Please design the outer skin of the cargo lid on our delivery robot, 60 a year. Origin: floor under the middle axle, x forward, z up, y from the centre line.

It must continue the roof. At y = ±140 the roof's height is 651 at x = -135, 646 at 0, 632 at 160 and 616 at 300. On the centre line it is 658, 652, 637 and 621. The fixed roof ends at x = -138 behind and starts again at x = 322 in front; the side skins' rims stand at y = ±140.

The lid swings up 80 degrees about a cross axis at x = -176, z = 624. Three cross ribs, 14 mm wide, are bonded beneath it at x = -85, 100 and 280, and soft seals touch its underside along both sides. Someone may lean on it with 200 N, in sun or rain.

The skin only has to be smooth, weatherproof and stiff between ribs. I vacuum-form it in 3 mm ABS and trim the edges square; the roof's crown gives the sheet its shape without deep walls.

Take a lean midway between two ribs 171 mm apart; the rear overhang sees the same. Taken as a flat strip across the full width, 200 x 171 / 4 = 8.6 N m on a section modulus of 415 mm³ gives about 21 MPa. ABS stands that, and the crown helps.

The gaps come from the swing. The rear edge moves back as it rises, about 2.4 mm in the first 3 mm of lift, so it starts 3 mm from the fixed roof, at x = -135. The front edge stops 2 mm short of its neighbour, at x = 320. The sides end at y = ±138.5, which leaves 1.5 mm to each side skin. Ribs carry all the fixings, so the skin has no holes to leak.

The model, in CadQuery:

```python
"""Lid."""

import math
from itertools import accumulate
import cadquery as cq

FRONT_X = 355
WALL = 3
BAND = 140
PANEL_Y = BAND - 0.5
BODY_ROWS = [  # (x, z) round the side view: at the seam (y = ±140) and on the middle line
    ((230, 189), (230, 189)), ((60, 198), (60, 198)), ((-50, 202), (-50, 201)),
    ((-130, 209), (-131, 206)), ((-195, 227), (-197, 222)), ((-250, 256), (-255, 249)),
    ((-284, 291), (-293, 285)), ((-298, 335), (-308, 334)), ((-300, 400), (-321, 400)),
    ((-300, 460), (-349, 462)), ((-299, 512), (-366, 521)), ((-288, 554), (-356, 573)),
    ((-262, 591), (-323, 614)), ((-230, 620), (-273, 641)), ((-190, 641), (-211, 654)),
    ((-135, 651), (-139, 658)), ((0, 646), (0, 652)), ((160, 632), (160, 637)),
    ((300, 616), (301, 621)), ((368, 600), (371, 605)), ((408, 567), (414, 571)),
    ((440, 488), (449, 490)), ((459, 380), (469, 381)), ((458, 270), (467, 269)),
    ((442, 211), (447, 208)), ((404, 185), (405, 183)), ((340, 182), (340, 182))]
LID_X0 = -135
SEAM = 1
ARCH_L = 66
ARCH_X0 = FRONT_X - ARCH_L / 2


KNOTS = [0, *accumulate(math.dist(a[0], b[0]) for a, b in zip(BODY_ROWS, BODY_ROWS[1:] + BODY_ROWS[:1]))]
FINE_KNOTS = [a + (b - a) * k / 2 for a, b in zip(KNOTS, KNOTS[1:]) for k in range(2)] + KNOTS[-1:]


def ring(points, knots=KNOTS):
    return cq.Edge.makeSpline([cq.Vector(p) for p in points], periodic=True, parameters=knots)


def hoop(points_at, y, inset):
    """The section at y of the surface that lies `inset` under the one through points_at(y)."""
    edge = ring(points_at(y))
    if not inset:
        return cq.Wire.assembleEdges([edge])
    beside, moved = ring(points_at(y + 0.01)), []
    for u in FINE_KNOTS[:-1]:
        point = edge.positionAt(u, mode="parameter")
        along = (edge.positionAt(u + 0.01, mode="parameter") - point).normalized()
        inward = cq.Vector(along.z, 0, -along.x)
        slope = (beside.positionAt(u, mode="parameter") - point).dot(inward) / 0.01
        moved.append(point + inward * (inset * math.hypot(1, slope)))
    return cq.Wire.assembleEdges([ring(moved, FINE_KNOTS)])


def band_points(y):
    crown, points = 1 - (y / BAND) ** 2, []
    for seam, middle in BODY_ROWS:
        bulge = max(0, 1 - 12 / max(math.dist(seam, middle), 1))  # beyond the crown, the tail swells in a bell
        f = crown * (1 - bulge + bulge * crown**2)
        points.append((seam[0] + (middle[0] - seam[0]) * f, y, seam[1] + (middle[1] - seam[1]) * f))
    return points


def band_body(inset=0):
    hoops = [hoop(band_points, y, inset) for y in range(-150, 151, 25)]
    return cq.Workplane(obj=cq.Solid.makeLoft(hoops))


x0 = LID_X0
x1 = ARCH_X0 - 2 * SEAM
z0 = 560
z1 = 700
half = PANEL_Y - SEAM

block = cq.Workplane("XY", origin=(x0, 0, z0)).box(x1 - x0, 2 * half, z1 - z0, centered=(False, True, False))
panel = band_body().intersect(block).cut(band_body(WALL))

result = panel
```
